An air cylinder in a drain grabber needs a front cover that also guides and seals its rod. Depths run rearward from the faceplate's back.

- Housing: M76 × 1.5 from 0.5 mm, shoulder at 12 mm, 70 mm bore beyond 14.5 mm, sealed by a 66 × 2 O-ring.
- Faceplate: four M6 screws on a 56 mm circle at 32, 88, 208 and 272°, reaching 9 mm deep.
- Rod: 12 mm. Its 25.7 mm head retracts to 19.8 mm.
- Three levers, 5.6 mm thick, at 0, 120 and 240°. They dip 17 mm deep near the axis and reach 27 mm radius at the front.
- Rod parts to house: wiper 12 × 18 × 3, O-ring 11.8 × 2.4, bush 16 × 5.
- Piston at rest: face at 20 mm, with a 39 mm recess to 36.7 mm that also holds a 3 mm cushion.
- 10 bar on the rear; sand and sewage in front.
- Removable in a workshop. 200 a year.

Air pushes this cover forward with 1 MPa × π/4 × (70² − 12²) = 3.7 kN. A 10 mm length of M76 thread carries that easily, so aluminium 6061-T6 is enough. It is turned and milled.

The rod parts sit in a 38 mm boss that enters the piston's recess, so guiding the rod adds little length. From the front come an 18 mm wiper seat, a 1 mm land, and a 16 mm bore that takes both O-ring and bush. The boss ends at 33.7 mm, which leaves 3 mm for the cushion.

A 26 mm well clears the rod's head by 0.15 mm all round and backs it against side loads. Three 8 mm wide rooms clear the levers, 13 mm deep out to 30 mm radius. Near the axis they go down to the wiper, so that sand can be rinsed out instead of packing under the levers.

Two 5 mm holes in the front take a pin spanner.

The part in build123d (millimetres):

```python
"""Rod guide. z runs forward, and the faceplate's back, where the depths start, is at z = -16."""

from math import cos, radians, sin, tan
from build123d import *

JAW_ANGLES = (120, 0, 240)
PLATE_T = 13
PILOT_H = 3
PLATE_BACK = -PLATE_T - PILOT_H
BOLT_CIRCLE, BOLT_ASIDE = 56, 32  # each screw stands this many degrees from a lever
BOLT_ANGLES = (BOLT_ASIDE, 120 - BOLT_ASIDE, 240 - BOLT_ASIDE, 240 + BOLT_ASIDE)
BOLT_D = 6
BOLT_TAPPED, BOLT_DRILLED = 11, 13.5
STROKE = 22
ROD_HEAD_D = 25.7
ROD_HEAD_BACK = -13
HEAD_ROOM_D = ROD_HEAD_D + 0.3  # its wall backs the rod's head against side loads
GUIDE_THREAD = 76
GUIDE_THREAD_L = 10
GUIDE_SHOULDER = -28
GUIDE_STEP_D = 73.8
GUIDE_RIM_BACK, GUIDE_BOSS_D = -35, 38
GUIDE_GROOVE = (66.9, GUIDE_SHOULDER - 2.8, 2.65)
SPANNER_ANGLES, SPANNER_HOLE, SPANNER_DEPTH = (150, 330), 5, 7
LEVER_ROOM_W, LEVER_ROOM_R, LEVER_ROOM_FLOOR = 8, 26, -29
FLUSH_R = 12.5  # up to here plus half their width, the lever rooms go down to the wiper, so that the well can be rinsed
WIPER_D, WIPER_H, LAND_D = 18, 3, 12.4
BUSH_D = 16
BUSH_L = 5
ROD_GLAND_L = 3.2
WIPER_TOP = ROD_HEAD_BACK - STROKE - 2.5
ROD_GLAND_TOP = WIPER_TOP - WIPER_H - 1
GUIDE_BACK = ROD_GLAND_TOP - ROD_GLAND_L - BUSH_L
BORE = 70  # H8


def half(*corners):
    """Half section of a turned piece, from corners (diameter, z); a third number is a chamfer, or a radius if negative."""
    with BuildSketch() as face:
        Polygon(*[(d / 2, z) for d, z, *_ in corners], align=None)
        for d, z, size in (corner for corner in corners if len(corner) == 3):
            (chamfer if size > 0 else fillet)(face.vertices().sort_by_distance((d / 2, z))[0], abs(size))
    return Plane.XZ * face.sketch


def band(d0, d1, top, length):
    """Half section of a ring, groove or bore."""
    return half((d0, top), (d1, top), (d1, top - length), (d0, top - length))


def point(d):
    """Length of a 118 degree drill point."""
    return d / 2 / tan(radians(59))


def bore(*corners):
    """A stepped hole or a round body as a solid, to be placed across a piece."""
    with BuildPart() as solid:
        revolve(half(*corners), Axis.Z)
    return solid.part


def tapped(d, pitch, tap_depth, drill_depth, flat=False):
    """A blind tapped hole that goes down from z = 0."""
    core = d - pitch
    return bore((0, 0), (d, 0), (d, -tap_depth), (core, -tap_depth), (core, -drill_depth), (0, -drill_depth - (0 if flat else point(core))))


def polar(centre, radius, angle):
    return centre[0] + radius * cos(radians(angle)), centre[1] + radius * sin(radians(angle))


BOLTS = [polar((0, 0), BOLT_CIRCLE / 2, angle) for angle in BOLT_ANGLES]
SPANNER_HOLES = [polar((0, 0), BOLT_CIRCLE / 2, angle) for angle in SPANNER_ANGLES]
GUIDE = [(HEAD_ROOM_D, PLATE_BACK, 0.6), (GUIDE_THREAD, PLATE_BACK, 1.2), (GUIDE_THREAD, PLATE_BACK - GUIDE_THREAD_L, 1.2), (GUIDE_STEP_D, PLATE_BACK - GUIDE_THREAD_L),
         (GUIDE_STEP_D, GUIDE_SHOULDER, 0.3), (BORE - 0.05, GUIDE_SHOULDER), (BORE - 0.05, GUIDE_RIM_BACK, 0.5), (GUIDE_BOSS_D, GUIDE_RIM_BACK), (GUIDE_BOSS_D, GUIDE_BACK, 0.8),
         (BUSH_D, GUIDE_BACK, 0.6), (BUSH_D, ROD_GLAND_TOP), (LAND_D, ROD_GLAND_TOP), (LAND_D, WIPER_TOP - WIPER_H), (WIPER_D, WIPER_TOP - WIPER_H), (WIPER_D, WIPER_TOP, 0.4),
         (HEAD_ROOM_D, WIPER_TOP)]


def cut_grooves(grooves, inside=False):
    for d, top, width in grooves:
        revolve(band(0, d, top, width) if inside else band(d, d + 12, top, width), Axis.Z, mode=Mode.SUBTRACT)


screw_hole = tapped(BOLT_D, 1, BOLT_TAPPED, BOLT_DRILLED)
spanner_hole = bore((0, 0), (SPANNER_HOLE, 0), (SPANNER_HOLE, -SPANNER_DEPTH), (0, -SPANNER_DEPTH - point(SPANNER_HOLE)))
with BuildPart() as guide:
    revolve(half(*GUIDE), Axis.Z)
    cut_grooves([GUIDE_GROOVE])
    for reach, floor in ((LEVER_ROOM_R, LEVER_ROOM_FLOOR), (FLUSH_R, WIPER_TOP)):
        with BuildSketch(Plane.XY.offset(PLATE_BACK)):
            with PolarLocations(reach / 2, len(JAW_ANGLES)):
                SlotCenterToCenter(reach, LEVER_ROOM_W)
        extrude(amount=floor - PLATE_BACK, mode=Mode.SUBTRACT)
    with Locations(*[(x, y, PLATE_BACK) for x, y in BOLTS]):
        add(screw_hole, mode=Mode.SUBTRACT)
    with Locations(*[(x, y, PLATE_BACK) for x, y in SPANNER_HOLES]):
        add(spanner_hole, mode=Mode.SUBTRACT)

result = guide.part
```
